Between the robot's skirt and its body runs a recessed band. Design its right half; it meets the left half at y = 0. Datum: x rearward from the nose, y to the right, z up from the floor.

The skirt's top is at z = 195. Its opening spans x = 82 to 515 and reaches 224 mm out, with corners of about 100 mm. Its front and rear edges bow outward at a radius of 900 mm, so the span in x is that on the centreline. The frame plate's underside is at z = 222. Frame members pass through the band, so it must go on from the right.

Steel tabs behind it have M4 threads at z = 207: on the side at x = 177, 199, 391 and 420, and on the rear at y = 120. In front, a sensor 56 mm wide looks out on the centreline at z = 210. Its holder has a screw, 2.9 mm, at y = 44, z = 209. A separate block, 6 mm thick, is bonded behind the band there to give the screw its depth.

It sees spray and light knocks. Quantity: 200 a year.

The part is a thin half ring, long and shallow, with nothing to carry but itself and a small sensor. Vacuum-formed 3 mm ABS, painted, does that without a costly mould.

It runs from z = 186 to 221.4. The lower 9 mm tuck inside the skirt, which hides the joint and breaks up spray. It is no seal: at least 0.6 mm stays free between band and skirt, and water that runs down the band drips through to the inside of the skirt. Under the frame plate, too, 0.6 mm stays free. All its faces lean in as they rise, by 3 degrees behind and more elsewhere, which lets it leave its tool. The end at the centreline is cut back 0.3 mm, for a 0.6 mm joint with the other half.

Five 4.5 mm holes match the tabs and leave the M4 screws some play. A notch above z = 199, out to y = 32, clears the sensor's body, and a 2.2 mm pilot hole leads the holder's screw through the wall into the block behind; 3 mm of wall alone would hold fewer than three threads.

The part in build123d (millimetres):

```python
"""Right waist: the right half of the recessed band. Many helpers also shape the robot's other covers, which aren't built here."""

import functools
import math
from build123d import *

ADD, CUT, KEEP = Mode.ADD, Mode.SUBTRACT, Mode.INTERSECT
LEFT, RIGHT, FRONT, REAR = -1, 1, -1, 1
SIDES, ENDS = (LEFT, RIGHT), (FRONT, REAR)
X, Y, Z = Vector(1, 0, 0), Vector(0, 1, 0), Vector(0, 0, 1)
FAR = 800
BODY = (228, 24, 544, 251, 8, 3.5, 5, 100)
SKIRT = (74, 0, 556, 265, 8, 3.5, 5, 100)
WAIST = (195, 84, 514, 223, 19, 3, 10, 124)
BOW, WALL, SEAM = 900, 3, 0.6
BODY_FOOT, TOP, TOP_REAR, TOP_EDGE = 221, 671, 665, 6
BODY_EDGE = ((20, 193), (0, 228), (0, 690))  # inset, height
SKIRT_FOOT, SKIRT_TOP, SKIRT_EDGE, SKIRT_SEAM = 74, 195, 10, 384
WAIST_FOOT, WAIST_SCREW_Z = 186, 207
WAIST_EDGE = ((0, 170), (0, 232))
WAIST_SCREWS = ((199, LEFT), (391, LEFT), (199, RIGHT), (391, RIGHT), (177, RIGHT), (420, RIGHT))
WAIST_REAR_Y = 120
ARCH = ((390, 40), (390, SKIRT_FOOT), (419, SKIRT_FOOT, 12), (431, 124, 70), (472, 158, 90), (518, 167, 100), (556, 167), (556, 40))
TAIL_Z = ARCH[-2][1]
PANEL_HALF, PANEL_TOP, PANEL_R = 100, 665, 4
TRIM_AT = (67, 509)
TRIM_SLOPE = 11.3
TRIM_T = 6
RAMP = (256, 274)
SCOOP = ((296, 690), (296, 634, 20), (444, 634, 14), (463, TOP_REAR), (478, 690))
DOOR_X, DOOR_TOP, DOOR_R = 115, 166, 5
HATCH_X, HATCH_TOP, HATCH_R = (199, 383), 388, 12
SPEAKER_AT, SPEAKER_D = (312, 436), 80
SONAR_Z = 255
SONAR_TURN = {FRONT: 45, REAR: 52}
SONAR_WINDOW = (52, 25)
CAMERA_Z, CAMERA_WINDOW, CAMERA_RECESS = (475, 506), (98, 28), (112, 84, 5)
SCANNER_X = 82
SCANNER_D = 66
LID_X = (298, 484)
LID_R = (16, 96)
LID_HALF = 204
LID_FOOT = 636
LID_CROWN = 673
LID_DRAFT = 3
FILLER_X, FILLER_LID, FILLER_AT = 187, (124, 330, 30), (196, -110)
HINGE_AT = (293, 668.5)
CONSOLE = ((487.5, 609), (520, 609), (544, 613), (541, TOP_REAR), (487.5, TOP_REAR))
HOSE_Y = -70
HOSE_LOW = 208
GROOVE_DEEP = 12
POCKET_HALF = 24
POCKET_Z = (278, 355)
PLATE_Z = 222
MAST_HALF = 40
FILLER_D = 100


def sin(degrees):
    return math.sin(math.radians(degrees))


def cos(degrees):
    return math.cos(math.radians(degrees))


def tan(degrees):
    return math.tan(math.radians(degrees))


def polar(radius, degrees, about=(0, 0)):
    return about[0] + radius * cos(degrees), about[1] + radius * sin(degrees)


def at(point, axis=Z, x=None):
    """A place whose own z lies along axis."""
    axis = Vector(axis).normalized()
    x = Vector(x) if x is not None else Y if abs(axis.X) > 0.9 else X
    return Plane(point, x - axis * x.dot(axis), axis).location


def spot(place, *point):
    """Where a piece's own point lies once the piece is placed."""
    return (place * Pos(*point)).position


def outline(*corners):
    """A sketch through corners (u, v) or (u, v, radius)."""
    points, turns, edges = [Vector(*c[:2]) for c in corners], [], []
    for k, (p, corner) in enumerate(zip(points, corners)):
        if len(corner) < 3 or not corner[2]:
            turns.append((p,))
            continue
        a, b = (points[k - 1] - p).normalized(), (points[(k + 1) % len(points)] - p).normalized()
        half, r = math.acos(a.dot(b)) / 2, corner[2]
        turns.append((p + a * r / math.tan(half), p + (a + b).normalized() * (r / math.sin(half) - r), p + b * r / math.tan(half)))
    for turn, following in zip(turns, turns[1:] + turns[:1]):
        if len(turn) == 3:
            edges.append(Edge.make_three_point_arc(*turn))
        if (turn[-1] - following[0]).length > 1e-6:
            edges.append(Edge.make_line(turn[-1], following[0]))
    return Face(Wire(edges))


def oblong(u0, u1, v0, v1, r=0, r1=None):
    """A rectangle with corners of radius r, or r1 at its far end."""
    r1 = r if r1 is None else r1
    return outline((u0, v0, r), (u1, v0, r1), (u1, v1, r1), (u0, v1, r))


def centred(wide, high, r=0, about=(0, 0)):
    return oblong(about[0] - wide / 2, about[0] + wide / 2, about[1] - high / 2, about[1] + high / 2, r)


def disc(d, about=(0, 0)):
    return Pos(*about) * Face(Wire.make_circle(d / 2))


def sector(r0, r1, start, end, about=(0, 0)):
    inner, outer = ([polar(r, a, about) for a in (start, (start + end) / 2, end)] for r in (r0, r1))
    return Face(Wire([Edge.make_line(inner[0], outer[0]), Edge.make_three_point_arc(*outer), Edge.make_line(outer[2], inner[2]), Edge.make_three_point_arc(*inner[::-1])]))


def beside(points, distance):
    """The line that runs at a distance to the left of points."""
    points = [Vector(*p) for p in points]
    lefts = [Z.cross((b - a).normalized()) for a, b in zip(points, points[1:])]
    moved = [p + (m + n) * (distance / (1 + m.dot(n))) for p, m, n in zip(points, lefts[:1] + lefts, lefts + lefts[-1:])]
    return [(p.X, p.Y) for p in moved]


def laid(sketch, axis, level):
    """The sketch square to an axis: its u, v are y, z for "X"; x, z for "Y"; x, y for "Z"."""
    return {"X": Plane.YZ.offset(level), "Y": Plane.XZ.offset(-level), "Z": Plane.XY.offset(level)}[axis] * sketch


def pad(sketch, axis, start, end, mode=ADD, place=Location()):
    """Extrudes a sketch along an axis from start to end."""
    way = spot(place, *{"X": X, "Y": Y, "Z": Z}[axis]) - place.position
    extrude(place * laid(sketch, axis, min(start, end)), abs(end - start), dir=way, mode=mode)


def block(x0, x1, y0, y1, z0, z1, mode=ADD, r=0):
    pad(oblong(*sorted((x0, x1)), *sorted((y0, y1)), r), "Z", z0, z1, mode)


def rounds(d, centres, axis="Z", start=-FAR, end=FAR, mode=ADD, place=Location()):
    """A pattern of round bosses."""
    way = spot(place, *{"X": X, "Y": Y, "Z": Z}[axis]) - place.position
    extrude([place * laid(disc(d, c), axis, min(start, end)) for c in centres], abs(end - start), dir=way, mode=mode)


def holes(d, centres=((0, 0),), axis="Z", start=-FAR, end=FAR, place=Location()):
    """A pattern of holes."""
    rounds(d, centres, axis, start, end, CUT, place)


def blend(*sketches, mode=ADD):
    """A ruled loft through sketches of like corners."""
    add(Solid.make_loft([s.outer_wire() for s in sketches], ruled=True), mode=mode)


def extent(form, z, inset=0):
    """Front, rear and half width of a form at height z, then its corner radius and the corners' run from the ends."""
    level, front, rear, half, *leans, core = form
    fall = [(z - level) * tan(lean) + inset / cos(lean) for lean in leans]
    r = half - fall[2] - core
    return front + fall[0], rear - fall[1], half - fall[2], r, BOW - inset - math.sqrt((BOW - inset - r) ** 2 - core ** 2)


def plan(form, z, inset=0):
    """Straight sides, round corners and bowed ends."""
    front, rear, half, r, run = extent(form, z, inset)
    meet, edges = math.degrees(math.asin(form[7] / (BOW - inset - r))), []
    corner = [(run - r * cos(a), form[7] + r * sin(a)) for a in (90, 45, meet)]
    for way, x in ((1, front), (-1, rear)):
        p = [(x + way * u, way * v) for u, v in (*corner, (0, 0), *((u, -v) for u, v in corner[::-1]), (rear - front - run, -half))]
        edges += [*(Edge.make_three_point_arc(*p[k:k + 3]) for k in (0, 2, 4)), Edge.make_line(p[6], p[7])]
    return Face(Wire(edges))


@functools.cache
def skin(form, edge, wall=0):
    """The outer body of a form, or the room inside its wall."""
    rows = beside(edge, -wall)
    rows = rows[:-1] if edge[-1][1] == edge[-2][1] else rows
    return Solid.make_loft([laid(plan(form, z, inset), "Z", z).outer_wire() for inset, z in rows], ruled=True)


def on_corner(form, z, end, side, turn, inset=0, upright=False):
    """A place on a corner, turn degrees round from the side: z points out of the skin, or, if upright, z up and x inward."""
    front, rear, _, r, run = extent(form, z, inset)
    out = Vector(end * sin(turn), side * cos(turn), 0)
    point = Vector(front + run if end == FRONT else rear - run, side * form[7], z) + out * r
    lean = tan(form[6]) + (tan(form[4 if end == FRONT else 5]) - tan(form[6])) * sin(turn)
    return at(point, Z, -out) if upright else at(point, out + Z * lean, Z.cross(out))


def on_side(form, z, x, side, inset=0):
    front, rear, half, r, run = extent(form, z, inset)
    for end, past in ((FRONT, front + run - x), (REAR, x - rear + run)):
        if past > 0:
            return on_corner(form, z, end, side, math.degrees(math.asin(past / r)), inset)
    return at((x, side * half, z), (0, side, tan(form[6])), X * -side)


def on_end(form, z, y, end, inset=0, upright=False):
    front, rear, *_ = extent(form, z, inset)
    out = Vector(end * math.sqrt((BOW - inset) ** 2 - y * y), y, 0) / (BOW - inset)
    point = Vector((front if end == FRONT else rear) - end * (BOW - inset), 0, z) + out * (BOW - inset)
    return at(point, Z, -out) if upright else at(point, out + Z * tan(form[4 if end == FRONT else 5]), Z.cross(out))


def trim_z(x, face=0):
    """Height of the trim's middle at x, or of its upper (1) or lower (-1) face."""
    return TRIM_AT[1] + (x - TRIM_AT[0]) * tan(TRIM_SLOPE) + face * TRIM_T / 2 / cos(TRIM_SLOPE)


def dent(place, wide, high, r, deep, wall, slope=45):
    """A formed recess with a floor of wide by high, as its outside or its inside has it."""
    grow, rise = wall * tan(slope / 2), deep + 2
    blend(*(place * laid(centred(wide + 2 * g, high + 2 * g, r + g), "Z", z - deep - wall) for g, z in ((grow, 0), (grow + rise / tan(slope), rise))), mode=CUT)


RECESS = on_end(BODY, sum(CAMERA_Z) / 2 - 4, 0, FRONT)
GROOVE = on_end(BODY, 380, HOSE_Y, REAR)
WINDOWS = [on_end(BODY, z, 0, FRONT) * Pos(0, 0, -CAMERA_RECESS[2]) for z in CAMERA_Z]
SONARS = {(end, side): on_corner(BODY, SONAR_Z, end, side, SONAR_TURN[end]) for end in ENDS for side in SIDES}
WAIST_FIXINGS = [on_side(WAIST, WAIST_SCREW_Z, x, side) for x, side in WAIST_SCREWS] + [on_end(WAIST, WAIST_SCREW_Z, side * WAIST_REAR_Y, REAR) for side in SIDES]
LOW_SCREWS = [on_end(WAIST, 209, side * 44, FRONT) for side in SIDES]


def body_form(wall):
    return skin(BODY, BODY_EDGE, wall)


@functools.cache
def skirt_form(wall):
    form = skin(SKIRT, ((0, 60), (0, SKIRT_TOP), (SKIRT_EDGE, SKIRT_TOP)), wall)
    return form.fillet(SKIRT_EDGE - wall, form.edges().group_by(Axis.Z)[-1])


def waist_form(wall):
    return skin(WAIST, WAIST_EDGE, wall)


@functools.cache
def front_form(wall):
    with BuildPart() as form:
        add(body_form(wall))
        dent(RECESS, CAMERA_RECESS[0] - 10, CAMERA_RECESS[1] - 10, 8, CAMERA_RECESS[2], wall, 35)
    return form.part


@functools.cache
def rear_form(wall):
    with BuildPart() as form:
        add(body_form(wall))
        dent(GROOVE, 10, 384, 4, GROOVE_DEEP, wall)
    return form.part


@functools.cache
def top_form(wall):
    with BuildPart() as form:
        add(skin(BODY, ((0, 490), (0, 690)), wall))
        crest = beside(((0, TOP), (RAMP[0], TOP), (RAMP[1], TOP_REAR), (600, TOP_REAR)), -wall)
        pad(outline((0, 480), crest[0], (*crest[1], 20 - wall), (*crest[2], 20 + wall), crest[3], (600, 480)), "Y", -FAR, FAR, KEEP)
        fillet([e for e in form.edges() if e.bounding_box().min.Z > TOP_REAR - 2 * WALL and not (e.geom_type == GeomType.LINE and e.length > 300)], TOP_EDGE - wall)
        dent(Pos(FILLER_X, 0, TOP), *FILLER_LID, WALL, wall, 30)
    return form.part


def lid_plan(inset):
    return oblong(LID_X[0] + inset, LID_X[1] - inset, inset - LID_HALF, LID_HALF - inset, *(r - inset for r in LID_R))


@functools.cache
def lid_form(wall):
    """A drafted cap with an oval crown."""
    foot, top, middle = LID_FOOT - 10, TOP_REAR - wall, sum(LID_X) / 2
    with BuildPart() as form:
        blend(*(laid(lid_plan(wall + (z - LID_FOOT) * tan(LID_DRAFT)), "Z", z) for z in (foot, top)))
        fillet(form.edges().group_by(Axis.Z)[-1], TOP_EDGE - wall)
        with BuildPart():
            crown = sector(1985, 2000 - wall, 84, 96, (0, LID_CROWN - 2000))
            spindle = Axis((middle, 0, LID_CROWN - 420), Y)
            revolve(laid(crown, "X", middle).rotate(spindle, -15), spindle, 30)
            pad(lid_plan(8), "Z", top - 1, top + 20, KEEP)
    return form.part


def sonar_window(end, side, grow=0):
    """The window of a corner sensor as it is routed from the side."""
    wide, high = SONAR_WINDOW[0] * cos(SONAR_TURN[end]) + 2 * grow, SONAR_WINDOW[1] + 2 * grow
    return centred(wide, high, 10 + grow, (SONARS[end, side].position.X, SONAR_Z))


def door_outline(grow=0):
    return outline((DOOR_X - grow, 50), (SKIRT_SEAM + 20, 50), (SKIRT_SEAM + 20, DOOR_TOP + grow), (DOOR_X - grow, DOOR_TOP + grow, DOOR_R))


def hatch_outline(grow=0):
    return oblong(HATCH_X[0] - grow, HATCH_X[1] + grow, 190, HATCH_TOP + grow, HATCH_R + grow)


def pocket_outline(grow=0, rise=0):
    return oblong(-POCKET_HALF - grow, POCKET_HALF + grow, POCKET_Z[0] + rise - grow, POCKET_Z[1] + grow, 7 + grow)


def chin(half, foot, top):
    """The U of the camera pod."""
    return outline((-half, foot, half - 4), (half, foot, half - 4), (half, top), (-half, top))


def off_corner(x, z, r, way):
    """The scrap beside a door's round top corner."""
    return outline((x, z, r), (x, z - r - 8), (x + way * 20, z - r - 8), (x + way * 20, z + 20), (x - way * (r + 8), z + 20), (x - way * (r + 8), z))


def cover(name, side=LEFT):
    """A formed cover: its form, the box that it is trimmed to, and its routed cuts (the side cut from, the sketch, where the cut ends)."""
    flank, panel = "+Y" if side == RIGHT else "-Y", PANEL_HALF - SEAM
    if name == "shell":
        cuts = [(flank, outline((0, trim_z(0, -1)), (600, trim_z(600, -1)), (600, 700), (0, 700)), 0), *((flank, sonar_window(end, side), 0) for end in ENDS)]
        if side == RIGHT:
            cuts += [(flank, hatch_outline(SEAM), 0), (flank, disc(SPEAKER_D - 12, SPEAKER_AT), 0)]
        return body_form, (0, 600, side * PANEL_HALF, side * 300, BODY_FOOT, 620), cuts
    if name == "hatch":
        return body_form, (*HATCH_X, 150, 300, BODY_FOOT, HATCH_TOP), [("+Y", off_corner(x, HATCH_TOP, HATCH_R, way), 0) for x, way in zip(HATCH_X, ENDS)]
    if name == "front panel":
        windows = [centred(CAMERA_WINDOW[0] - 6, CAMERA_WINDOW[1] - 6, CAMERA_WINDOW[1] / 2 - 3, (0, w.position.Z)) for w in WINDOWS] + [off_corner(way * panel, PANEL_TOP, PANEL_R, way) for way in SIDES]
        return front_form, (0, 150, -panel, panel, BODY_FOOT, PANEL_TOP), [("-X", sketch, 150) for sketch in (chin(MAST_HALF + 1, 580, 700), *windows)]
    if name == "rear panel":
        return rear_form, (450, 600, -panel, panel, BODY_FOOT, CONSOLE[0][1] - SEAM), [("+X", centred(26, 76, 8, (HOSE_Y, HOSE_LOW)), 450), ("+X", pocket_outline(0.3), 450)]
    if name == "top":
        under = outline((0, trim_z(0, 1)), (600, trim_z(600, 1)), (600, 470), (0, 470))
        well = oblong(HINGE_AT[0], CONSOLE[0][0], -LID_HALF - 1.5, LID_HALF + 1.5, 12, LID_R[1] + 1.5)
        cuts = [("+Z", well, 650), ("+Z", disc(FILLER_D + 3, FILLER_AT), 650), ("+Z", disc(SCANNER_D + 1, (SCANNER_X, 0)), 650), ("+Z", oblong(450, 570, -PANEL_HALF, PANEL_HALF), 577)]
        cuts += [(way, sketch, 0) for way in ("-Y", "+Y") for sketch in (under, outline(*SCOOP))]
        return top_form, (0, 600, -300, 300, 500, 700), [*cuts, ("-X", oblong(-PANEL_HALF, PANEL_HALF, 470, PANEL_TOP + SEAM, PANEL_R + SEAM), 110)]
    if name == "lid":
        return lid_form, (0, 600, -300, 300, LID_FOOT, 700), []
    if name == "waist":
        cuts = [("+Z", oblong(60, 130, -32, 32), 199)] + [("+Z", oblong(480, 540, HOSE_Y - 13, HOSE_Y + 13), HOSE_LOW - 12)] * (side == LEFT)
        return waist_form, (0, 600, side * SEAM / 2, side * 300, WAIST_FOOT, PLATE_Z - SEAM), cuts
    collar = ("+Z", plan(WAIST, SKIRT_TOP - WALL, -SEAM), SKIRT_TOP - 6)
    if name == "front skirt":
        return skirt_form, (-10, SKIRT_SEAM, -300, 300, SKIRT_FOOT, 200), [collar, ("-Y", door_outline(SEAM), -200)]
    if name == "rear skirt":
        cuts = [collar, ("-Y", outline(*ARCH), -158), ("+Y", outline(*ARCH), 158), ("+X", oblong(-230, 230, 50, TAIL_Z), 528)]
        return skirt_form, (SKIRT_SEAM + SEAM, 600, -300, 300, SKIRT_FOOT, 200), cuts
    return skirt_form, (DOOR_X, SKIRT_SEAM, -300, -200, SKIRT_FOOT, DOOR_TOP), [("-Y", off_corner(x, DOOR_TOP, DOOR_R, way), 0) for x, way in zip((DOOR_X, SKIRT_SEAM), ENDS)]


def trimmed(name, side=LEFT):
    """The features of every formed cover: hollow the form, trim it, rout it."""
    form, box, cuts = cover(name, side)
    add(form(0))
    block(*box, KEEP)
    add(form(WALL), mode=CUT)
    for way, sketch, level in cuts:
        pad(sketch, way[1], level, FAR if way[0] == "+" else -FAR, CUT)


side = RIGHT

with BuildPart() as waist:
    trimmed("waist", side)
    for place in WAIST_FIXINGS + LOW_SCREWS:
        if place.position.Y * side > 0:
            holes(4.5 if place in WAIST_FIXINGS else 2.2, start=-6, end=3, place=place)

result = waist.part
```
